Needed: a cover for the lower end of an upright motor on a toy quadcopter. It carries the motor's tail and leads its two wires out.

Datum: the lower end of the motor's sleeve, z up, in mm. Zero degrees points along the spoke that takes the wires.

- Sleeve 10 outside, with lugs at 60, 180 and 300 degrees, each 1.8 wide and 0.45 proud, catching face at z 1.6.
- Motor can 8 across, ending at z -4.9.
- Two 0.6 wires leave the middle of its tail, need a bend radius of 2, and rise at zero degrees into a groove 1.4 wide.
- Loads: the motor and its propeller, 3.8 g together, at 100 g in a fall, 3.7 N, and the push when a propeller is pressed onto the shaft above.
- Removable by hand, more than once.
- Moulds have no slides.
- 300,000 a year.

The motor's tail must be held up while its wires turn beneath it. The cap is therefore a cup 8.1 mm high, and three ledges stop the can 2.4 mm above the floor. That leaves room for the wires' loop. A duct on the side at zero degrees, 1.5 mm wide inside, takes them up to the groove.

PP suits the snap ears, and at 300,000 a year injection moulding is the natural process. Three ears, 0.8 mm thick, catch the lugs by 0.35 mm. Notches behind their legs let them bend over 3.7 mm, for a strain of 1.5 x 0.8 x 0.35 / 3.7² = 3%, low enough for repeated motor changes.

Crush ribs at 7.8 mm grip the 8 mm can. The floor has a 4.4 mm hole. The ear slots and two side windows are open toward the lower end, so the mould needs no slides.

The model, in build123d:

```python
"""Motor cap."""

from math import copysign, radians, tan
from build123d import *

RIB = 0.75
FINE_DRAFT = 0.6
GROOVE_W = 1.4
CAN_D = 8
CAN_L = 16
BORE_D, SEAT_D, CRUSH_W, CRUSH_RAMP = 8.3, 7.8, 0.9, 0.8  # crush ribs grip the can at SEAT_D
CAP_RIB_IN = 2.3
SLEEVE_D = 10
SLEEVE_FOOT = -9.6
SLEEVE_TOP = 2.3
LIP_T = 0.8
LUG_H = 1.6
CAP_H = 8.1
CAP_FLOOR = 0.8
CAP_EDGE = 0.4
CAP_HOLE = 4.4
EAR_W, EAR_GAP, EAR_T, EAR_UP, EAR_DOWN, EAR_SLOT = 4.2, 0.1, 0.8, 3.4, 2.8, 2.2
EAR_RELIEF, EAR_PLAY = 2, 0.15
CAP_EARS = (60, 180, 300)
CAP_WINDOWS = (120, 240)
WINDOW_W, WINDOW_DOWN = 2.4, 3.3
DUCT_W, DUCT_R = 3, 5.8
FACE_Z = SLEEVE_TOP - LIP_T


def slope(angle):
    return tan(radians(angle))


def pair(x, y, *z):
    return [(x, y, *z), (-x, y, *z)]


def web(profile, thickness):
    """A profile of (x, z) points, extruded across y."""
    with BuildPart() as plate:
        with BuildSketch(Plane.XZ):
            Polygon(*profile, align=None)
        extrude(amount=thickness / 2, both=True)
    return plate.part


def turned(profile):
    """A profile of (radius, z) points, revolved about z."""
    with BuildPart() as body:
        with BuildSketch(Plane.XZ):
            Polygon(*profile, align=None)
        revolve(axis=Axis.Z)
    return body.part


def post(d, start, end, draft=FINE_DRAFT):
    """A round post or pin along z, d across at start, that narrows toward end by its draft."""
    return turned([(0, start), (d / 2, start), (d / 2 - abs(end - start) * slope(draft), end), (0, end)])


def block(x, y, start, end, draft=FINE_DRAFT):
    """A block over the spans x and y at height start, that narrows toward end by its draft."""
    lean = abs(end - start) * slope(draft)
    with BuildPart() as body:
        for z, less in ((start, 0), (end, lean)):
            with BuildSketch(Plane.XY.offset(z)):
                with Locations((sum(x) / 2, sum(y) / 2)):
                    Rectangle(x[1] - x[0] - 2 * less, y[1] - y[0] - 2 * less)
        loft(ruled=True)
    return body.part


def span(width, middle=0):
    return middle - width / 2, middle + width / 2


def crush_ribs(angles, tip, foot):
    """Sharp-crested ribs along a can's bore, with a ramp that starts at the height tip"""
    crest_r, wall = SEAT_D / 2, (SEAT_D + CRUSH_W) / 2
    with BuildPart() as rib:
        with BuildSketch(Plane.XY.offset(foot)):
            Polygon((crest_r, 0), (wall, -CRUSH_W / 2), (wall, CRUSH_W / 2), align=None)
        extrude(amount=tip - foot)
        add(web([(crest_r - 1, tip), (BORE_D / 2 + 0.05, tip), (crest_r - 0.05, tip + copysign(CRUSH_RAMP, foot - tip))], 2), mode=Mode.SUBTRACT)
    return [Rot(Z=a) * rib.part for a in angles]


def ear():
    """A slotted snap ear along x, on a cap whose mouth is at z = 0."""
    r = SLEEVE_D / 2
    inner, outer = r + EAR_GAP, r + EAR_GAP + EAR_T
    with BuildPart() as latch:
        with BuildSketch(Plane.YZ) as face:
            Polygon(*pair(EAR_W / 2, -EAR_DOWN), *pair(EAR_W / 2, EAR_UP)[::-1], align=None)
            fillet(face.vertices().group_by(Axis.Y)[-1], EAR_W / 2 - 0.1)
            Polygon(*pair(EAR_SLOT / 2 + 0.05, -EAR_DOWN - 1), *pair(EAR_SLOT / 2, LUG_H + EAR_PLAY)[::-1], align=None, mode=Mode.SUBTRACT)
        extrude(amount=outer + 1)
        add(turned([(r - 0.3, -EAR_DOWN), (outer - 0.3, -EAR_DOWN), (outer - 0.03, -EAR_DOWN + 0.3), (outer, 0), (outer - 0.04, EAR_UP), (inner + 0.3, EAR_UP),
                    (inner + 0.03, EAR_UP - 0.5), (inner, 0), (r - 0.3, 0)]), mode=Mode.INTERSECT)
    return latch.part


def cap_room(height, ears, ribs):
    """A cap's bore with its crush ribs, and the notches behind the ears' legs that let them bend over 3.7 mm"""
    floor, legs = CAP_FLOOR - height, (EAR_SLOT / 2 - 0.1, EAR_W / 2 + 0.1)
    notch = block((CAN_D / 2 - 1, SLEEVE_D), legs, -EAR_RELIEF, 0, 0) & post(SLEEVE_D + 2 * EAR_GAP + 0.02, -EAR_RELIEF, 0, 0)
    with BuildPart() as room:
        add(turned([(0, 0), (BORE_D / 2, 0), (CAN_D / 2 + 0.06, floor), (0, floor)]))
        add(crush_ribs(ribs, -CAP_RIB_IN, floor - 0.1), mode=Mode.SUBTRACT)
        add([Rot(Z=a) * side for a in ears for side in (notch, notch.mirror(Plane.XZ))])
    return room.part


def cap_window(height):
    return block((CAN_D / 2 - 0.3, SLEEVE_D), span(WINDOW_W + 0.1), -height - 0.5, -WINDOW_DOWN)


def cap(height, hole, ears, ribs, windows):
    with BuildPart() as cup:
        add(post(SLEEVE_D, 0, -height))
        fillet(cup.faces().sort_by(Axis.Z)[0].edges(), CAP_EDGE)
        add([Rot(Z=a) * ear() for a in ears])
        add([cap_room(height, ears, ribs), post(hole, -height - 1, 0, 0)], mode=Mode.SUBTRACT)
        add([Rot(Z=a) * cap_window(height) for a in windows], mode=Mode.SUBTRACT)
    return cup.part


def cap_duct():
    return block((CAN_D / 2 - 1, DUCT_R - RIB), span(GROOVE_W + 0.1), 0, CAP_FLOOR - CAP_H)


rest = FACE_Z - CAN_L - SLEEVE_FOOT
with BuildPart() as duct:
    add(block((CAN_D / 2 + 0.2, DUCT_R), span(DUCT_W + 0.1), 0, -CAP_H))
    fillet([e for e in duct.faces().sort_by(Axis.X)[-1].edges() if e.center().Z < -1], CAP_EDGE)
with BuildPart() as cup:
    add(cap(CAP_H, CAP_HOLE, CAP_EARS, CAP_EARS, CAP_WINDOWS))
    add(duct.part)
    add(cap_duct(), mode=Mode.SUBTRACT)
    # Three ledges carry the motor's tail over the leads' loop
    add([Rot(Z=a) * block((CAN_D / 2 - 0.9, CAN_D / 2 + 0.3), span(1), CAP_FLOOR - CAP_H, rest) for a in CAP_EARS])

result = cup.part
```
